This part joins two swinging blades to a drone's motor. Datum: the motor's end face, on its axis.

- Motor: face 18 mm across, with M3 threads 6 mm to each side of the axis. Its 4 mm shaft stands 1.8 mm proud and centres the part.
- Blades: eyes 11 mm across, 3.4 mm thick, bore 5.1 mm. They pivot 11.5 mm from the axis, on a line square to the M3 threads, and lie 2 mm above the face.
- Over each eye lies a spring washer, 0.4 mm high when fitted, then a flat plate held by an M2.5 screw at each pivot.
- Each blade may swing 100° either way, and must then stop. Its root, which meets the stop, is 8.4 mm wide at 3 mm from the pivot and 10.6 mm wide at 10 mm.
- Speed 6,500 rpm. A 6 g blade with its centre 70 mm out pulls with about 195 N. Torque 0.15 N m.
- Outdoors, in rain and grit.
- Quantity: 96,000 a year.

At 96,000 a year, a casting that includes pivots and stops saves several small pieces and their fits. Aluminium A380 fills such fine posts and takes threads.

The base is 2 mm thick: an 18.5 mm disc over the motor's face, with a 10.5 mm round end under each blade. Each pivot post is 3.8 mm high, the eye plus its washer, so the plate tightens on the post and the blade stays free. The post tapers from 5.0 to 4.8 mm for draft.

The blade pulls 1.7 mm above the base. Even without help from the plate, 195 N x 1.7 mm over a modulus of 11.5 mm³ gives 29 MPa at the threaded root. The base just inboard of the post bears more: 195 N x 2.7 mm, up to its mid-plane, over 8.7 mm³ gives 61 MPa, and the straight pull adds 7 MPa. These 68 MPa are well below A380's yield of about 160 MPa.

Four pins, 2.4 mm across, stop the blades; they stand clear of the eyes and the screw heads. After casting, only the 4.1 mm centre hole and the two M2.5 threads are cut. The threads run right through, for full grip.

Without draft, the base's edge and its two 3.3 mm screw holes would drag in the die. Both have 2°, or 0.07 mm a side: away from the motor the disc narrows to 18.4 mm and its round ends to 10.4 mm, and the holes widen to 3.4 mm.

CAD program (build123d, mm):

```python
"""Propeller hub."""

import math
from build123d import *

PITCH = {1.6: 0.35, 2: 0.4, 2.5: 0.45, 3: 0.5, 4: 0.7}
CLEAR = {1.6: 1.8, 2: 2.3, 2.5: 2.8, 3: 3.3}
THREAD_RUNOUT = 3  # pitches of drilled hole under a blind thread
BELL_NECK = 18.5
SHAFT_D = 4
HUB_SCREWS = 12
HUB_PIVOT = 11.5
HUB_BASE = 2
HUB_POST = (5, 3.8)
HUB_END = 10.5
BLADE_STOP = (5, 4.6, 2.4)
BASE_DRAFT = 2  # degrees, on the base's edge and its screw holes


def both(half):
    """The given points, followed by their mirror images in x, in reverse order."""
    return [*half, *((-x, y) for x, y in reversed(half))]


def boss(places, d, start, end, draft=0, plane=Plane.XY, mode=Mode.ADD):
    """Round posts, d across at their end; with draft they thicken toward their start."""
    root = d / 2 + abs(end - start) * math.tan(math.radians(draft))
    low, high = (root, d / 2) if end > start else (d / 2, root)
    with Locations(*[plane.location * Pos(x, y, (start + end) / 2) for x, y in places]):
        Cone(low, high, abs(end - start), mode=mode) if draft else Cylinder(d / 2, abs(end - start), mode=mode)


def hole(places, d, start, end, draft=0, plane=Plane.XY):
    boss(places, d, start, end, draft, plane, Mode.SUBTRACT)


def tapped(places, size, start, end, plane=Plane.XY, blind=True):
    """Metric threads from start to end; a blind one is drilled on past its thread."""
    hole(places, size, start, end, plane=plane)
    if blind:
        hole(places, size - PITCH[size], end, end + math.copysign(THREAD_RUNOUT * PITCH[size], end - start), plane=plane)


CENTRE = [(0, 0)]
HUB_SCREW_PLACES = [(0, s * HUB_SCREWS / 2) for s in (1, -1)]
HUB_PIVOTS = [(s * HUB_PIVOT, 0) for s in (1, -1)]
HUB_TOP = HUB_BASE + HUB_POST[1]


def lozenge(waist, end, z):
    """A disc with a tapering, round-ended wing to each blade pivot."""
    slope = math.asin((waist - end) / 2 / HUB_PIVOT)
    near, far = ((x + r * math.sin(slope), r * math.cos(slope)) for x, r in ((0, waist / 2), (HUB_PIVOT, end / 2)))
    with BuildSketch(Plane.XY.offset(z)) as sketch:
        Circle(waist / 2)
        with Locations(*HUB_PIVOTS):
            Circle(end / 2)
        Polygon(*both([(near[0], -near[1]), (far[0], -far[1]), far, near]), align=None)
    return sketch.sketch


cast = False

with BuildPart() as hub:
    narrower = 2 * HUB_BASE * math.tan(math.radians(BASE_DRAFT))
    loft([lozenge(BELL_NECK, HUB_END, 0), lozenge(BELL_NECK - narrower, HUB_END - narrower, HUB_BASE)], ruled=True)
    boss(HUB_PIVOTS, HUB_POST[0] - 0.2, HUB_BASE, HUB_TOP, 1.5)
    x, y, d = BLADE_STOP
    boss(both([(x, y), (x, -y)]), d, HUB_BASE, HUB_TOP - 1, 1.5)
    hole(HUB_SCREW_PLACES, CLEAR[3], HUB_BASE, 0, BASE_DRAFT)  # narrowest at the motor's face
    if not cast:
        hole(CENTRE, SHAFT_D + 0.1, 0, HUB_BASE)
        tapped(HUB_PIVOTS, 2.5, HUB_TOP, 0, blind=False)

result = hub.part
```
